A swing-out centrifuge rotor needs its central frame, which sits on the motor shaft and carries four swinging tube carriers. Heights are from the foot of the shaft's cone.

- Shaft: cone 25 mm across at its foot, narrowing 1 mm per 2.5 mm, 24 mm high; M8 screw from above; 6 mm cross pin reaching 5 mm up.
- Carriers: four at 90°, pivot axes 92 mm from the shaft axis and 50 mm up. Their trunnions are 12.7 mm across and 72.4 mm over the ends, which have 3 mm corners. Shoulders 54 mm apart turn with them.
- Keep clear: 53 mm inward of each pivot axis, 21 mm either side of the bay's centre line.
- Carriers lift out by hand, yet cannot leave at speed.
- Load: 9.6 kN outward per carrier at 4,100 rpm, below half of yield.
- Ethanol wiping and autoclaving at 121 °C.
- 1,000 a year.

Each trunnion pulls 4.8 kN, and I expect peaks near 300 MPa at the pockets. That calls for 17-4PH aged to 1,000 MPa yield. Forging gives the four-armed shape without cutting it from a blank of over 20 kg; it asks for 4° of draft and rounded edges.

Arms 14.5 × 16 mm run between the bays and fork into 8 mm prongs. The load acts on the bay side of each prong, so a 10 mm blend leads into the lobe there. A 4 mm web ties each pair of prongs.

The pockets are 13 mm wide and open upward and toward the hub at 45°. The pull seats a trunnion under the lip, while a hand can draw it up the ramp. Their 3 mm corners suit a ball mill.

The hub has the matching taper, an 8.5 mm screw hole and a slot 6.2 mm wide and 6 mm deep for the pin, with a flared entry.

The part in CadQuery (millimetres):

```python
"""Spider. The top of its lobes is z = 0, so the foot of the shaft's cone lies at z = -59; the bays lie along x and y."""

import cadquery as cq
from math import copysign, radians, sqrt, tan

BREAK = 0.5
DRAFT, NECK_DRAFT, ROOT_R = 4, 6, 2
EDGE_R, CORNER_R = 1.5, 3
BAYS = 4
ARM_W, ARM_H = 14.5, 16
DISH, DISH_FROM, DISH_TO, DISH_R = 1.5, 32, 47, 20  # the arms rise from the plate to the forks
PLATE_W, PLATE_T = 50.5, 6.5
PRONG_IN, PRONG_OUT, CROTCH_R = 30.5, 38.5, 8
LOBE_IN, LOBE_OUT = 28.5, 41
LOBE_L, LOBE_R, LOBE_CORNER_R = 39, 20.5, 2.5
HEEL_IN, HEEL_OUT = 3.5, 2  # the lengths over which a prong widens into its lobe
HEEL_R = 10  # the blends on the heel's bay side and underside, which are in tension
WEB_EDGE, WEB_R, WEB_NOSE = 79.5, 56, 1.5  # the hollow edge: how far out, its radius, its rounding
WEB_T = 4
HUB_D, HUB_NECK, HUB_END, HUB_STOCK = 36.5, -19, -59, 2  # its diameter is at the neck, under the arms; its end is faced
SCREW_HOLE, SCREW_LAND = 8.5, 4  # for the centrifuge's M8 rotor screw
TAPER_D, TAPER, RELIEF_D = 25, 1 / 2.5, 15  # seat for the motor shaft's cone, steep enough to let go
SLOT_W, SLOT_H, SLOT_LEAD = 6.2, 6, 1.5  # for the shaft's 6 mm drive pin
PIVOT_R, PIVOT_Z = 92, -9
POCKET_W, POCKET_BACK, POCKET_SLOPE, RAMP_L = 13, 36.5, 45, 24
POCKET_R = 3  # the ball mill's radius
PARTING = WEB_T / 2 - ARM_H
PLATE_UNDER = -DISH - PLATE_T
LOBE_HEEL, LOBE_END = PIVOT_R - LOBE_L / 2, PIVOT_R + LOBE_L / 2
BORE_TOP = -DISH - SCREW_LAND
TAPER_L = (TAPER_D - RELIEF_D) / TAPER


def rounded_wire(outline, z, grow):
    """The wire round an outline of corners (x, y, radius), at a height, with all its sides moved outward."""
    up = cq.Vector(0, 0, 1)
    points = [cq.Vector(x, y, z) for x, y, _ in outline]
    arcs = []
    for i, (_, _, radius) in enumerate(outline):
        along = (points[i] - points[i - 1]).normalized()
        onward = (points[(i + 1) % len(points)] - points[i]).normalized()
        bend = along.cross(onward).z / (1 + along.dot(onward))  # the tangent of half the turn
        r = copysign(radius, bend)
        out, out_next = along.cross(up), onward.cross(up)
        center = points[i] - along * (radius * abs(bend)) - out * r
        arcs.append([center + n * (r + grow) for n in (out, (out + out_next).normalized(), out_next)])
    edges = []
    for i, arc in enumerate(arcs):
        edges += [cq.Edge.makeLine(arcs[i - 1][2], arc[0]), cq.Edge.makeThreePointArc(*arc)]
    return cq.Wire.assembleEdges(edges)


def drawn(outline, start, to):
    """Extrudes an outline from one height to another. It has its own size at the parting, and narrows on its way."""
    slope = copysign(tan(radians(DRAFT)), start - to)
    wires = [rounded_wire(outline, z, slope * (z - PARTING)) for z in (start, to)]
    return cq.Workplane(obj=cq.Solid.makeLoft(wires, True))


def level_edges(part, z):
    return part.edges().filter(lambda e: abs(e.Center().z - z) < 0.01)


def rim(faces):
    """The edges round a patch of faces."""
    edges = [e for f in faces for e in f.Edges()]
    return [e for e in edges if sum(e.isSame(other) for other in edges) == 1]


def around(part):
    """The part four times round the axis, a quarter turn apart."""
    return [part.rotate((0, 0, 0), (0, 0, 1), 360 / BAYS * i) for i in range(BAYS)]


def frame_outline(plate):
    """The arms, prongs and lobes, round the square plate or round the hub's core."""
    side, core = ARM_W / sqrt(2), HUB_D / 2
    if plate:
        half = PLATE_W / 2
    else:
        # a square inside the hub, with its roundings where they touch the arms and the round core
        reach = side + sqrt(2) * CORNER_R
        half = (reach + sqrt(2 * (core + CORNER_R) ** 2 - reach ** 2)) / 2 - CORNER_R
    lobe = [(LOBE_HEEL, LOBE_IN), (LOBE_END, LOBE_IN), (LOBE_END, LOBE_OUT), (LOBE_HEEL + HEEL_OUT / 2, LOBE_OUT)]
    prong = [
        (half, half - side, CORNER_R),
        (PRONG_IN + side, PRONG_IN, CORNER_R),
        (LOBE_HEEL - HEEL_IN, PRONG_IN, HEEL_R),
        *[(x, y, LOBE_CORNER_R) for x, y in lobe],
        (LOBE_HEEL - HEEL_OUT / 2, PRONG_OUT, CORNER_R),
        (PRONG_OUT, PRONG_OUT, CROTCH_R),
    ]
    arm = prong + [(y, x, r) for x, y, r in prong[-2::-1]]
    outline = []
    for _ in range(BAYS):
        outline += arm
        arm = [(-y, x, r) for x, y, r in arm]
    return outline


def frame_depth():
    """The frame as seen from the side: a shallow dish, with a round belly under each pivot."""
    reach, drop = LOBE_R + HEEL_R, ARM_H + HEEL_R + PIVOT_Z
    run = sqrt(reach ** 2 - drop ** 2)
    touch = (PIVOT_R - run * LOBE_R / reach, PIVOT_Z - drop * LOBE_R / reach)
    width = LOBE_OUT + EDGE_R
    belly = (
        cq.Workplane("XZ", origin=(0, width, 0))
        .moveTo(PIVOT_R - LOBE_L, 0)
        .lineTo(PIVOT_R + LOBE_R, 0)
        .lineTo(PIVOT_R + LOBE_R, PIVOT_Z)
        .threePointArc((PIVOT_R, PIVOT_Z - LOBE_R), touch)
        .tangentArcPoint((PIVOT_R - run, -ARM_H), relative=False)
        .lineTo(PIVOT_R - LOBE_L, -ARM_H)
        .close()
        .extrude(2 * width)
    )
    top = [(0, -DISH), (DISH_FROM, -DISH), (DISH_TO, 0), (PIVOT_R, 0)]
    points = [(r, z - ARM_H) for r, z in top] + top[::-1]
    dish = cq.Sketch().polygon(points + points[:1]).vertices("not (<X or >X)").fillet(DISH_R)
    depth = cq.Workplane("XZ").placeSketch(dish).revolve(360, (0, 0, 0), (0, 1, 0))
    for each in around(belly):
        depth = depth.union(each)
    return depth


def spider_frame():
    plate, ribs, depth = frame_outline(plate=True), frame_outline(plate=False), frame_depth()
    frame = (
        cq.Workplane(origin=(0, 0, PLATE_UNDER))
        .circle(LOBE_END + LOBE_OUT)
        .extrude(ARM_H)
        .union(drawn(ribs, PLATE_UNDER, PARTING))
        .intersect(drawn(plate, PARTING, DISH))
        .union(drawn(ribs, PARTING, PIVOT_Z - LOBE_R - DISH))
        .intersect(depth)
    )
    top = [f for f in frame.faces().vals() if f.normalAt().z > 0.5]
    frame = frame.newObject(rim(top)).fillet(EDGE_R)
    under = [f for f in frame.faces().vals() if f.normalAt().z < -0.5 and f.Center().z < PARTING]
    return frame.newObject(rim(under)).fillet(EDGE_R)


def spider_web():
    """The tie between the two prongs of an arm."""
    inside = (PRONG_IN + PRONG_OUT) / 2
    center = (WEB_EDGE + WEB_R) / sqrt(2)
    return (
        cq.Workplane(origin=(0, 0, -ARM_H))
        .moveTo(inside, inside)
        .rect(PIVOT_R - inside, PIVOT_R - inside, centered=False)
        .extrude(WEB_T)
        .moveTo(center, center)
        .circle(WEB_R)
        .cutBlind(WEB_T)
        .edges("%CIRCLE")
        .fillet(WEB_NOSE)
    )


def spider_hub():
    end = HUB_END - HUB_STOCK
    top_r = HUB_D / 2 + (-PLATE_T - HUB_NECK) * tan(radians(NECK_DRAFT))
    end_r = HUB_D / 2 - (HUB_NECK - end) * tan(radians(DRAFT))
    return (
        cq.Workplane("XZ")
        .polyline([(0, -PLATE_T), (top_r, -PLATE_T), (HUB_D / 2, HUB_NECK), (end_r, end), (0, end)])
        .close()
        .revolve(360, (0, 0, 0), (0, 1, 0))
        .rotate((0, 0, 0), (0, 0, 1), 45)
    )


def spider_forging():
    forging = spider_frame().union(spider_hub())
    forging = (
        level_edges(forging, PLATE_UNDER)
        .filter(lambda e: e.geomType() == "CIRCLE" and e.radius() > HUB_D / 2)
        .fillet(ROOT_R)
    )
    forging = forging.edges("<Z").fillet(EDGE_R)
    for web in around(spider_web()):
        forging = forging.union(web)
    roots = level_edges(forging, WEB_T - ARM_H)
    return roots.filter(lambda e: DISH_TO < e.Center().Length < WEB_EDGE - 2 * ROOT_R).fillet(ROOT_R)


def spider_pockets():
    """The two pockets of the bay on +x: round seats, with ramps that rise toward the hub."""
    return (
        cq.Workplane("XZ", origin=(PIVOT_R, POCKET_BACK, PIVOT_Z))
        .transformed(rotate=(0, 0, 180 - POCKET_SLOPE))
        .center(RAMP_L / 2, 0)
        .slot2D(RAMP_L + POCKET_W, POCKET_W)
        .extrude(2 * POCKET_BACK)
        .faces("|Y")
        .edges()
        .fillet(POCKET_R)
    )


spider = spider_forging().cut(cq.Workplane(origin=(0, 0, HUB_END)).circle(HUB_D).extrude(-2 * HUB_STOCK))
for pockets in around(spider_pockets()):
    spider = spider.cut(pockets)

bore = (
    cq.Workplane("XZ")
    .polyline([(0, HUB_END), (TAPER_D / 2 + BREAK, HUB_END), ((TAPER_D - TAPER * BREAK) / 2, HUB_END + BREAK),
               (RELIEF_D / 2, HUB_END + TAPER_L), (RELIEF_D / 2, BORE_TOP),
               (SCREW_HOLE / 2, BORE_TOP), (SCREW_HOLE / 2, 0), (0, 0)])
    .close()
    .revolve(360, (0, 0, 0), (0, 1, 0))
)
slot = cq.Workplane("YZ", origin=(-HUB_D / 2, 0, HUB_END)).rect(SLOT_W, 2 * SLOT_H).extrude(HUB_D)
lead = cq.Workplane("YZ", origin=(-HUB_D / 2, 0, HUB_END)).polygon(4, SLOT_W + 2 * SLOT_LEAD).extrude(HUB_D)

result = spider.cut(bore).cut(slot).cut(lead)
```
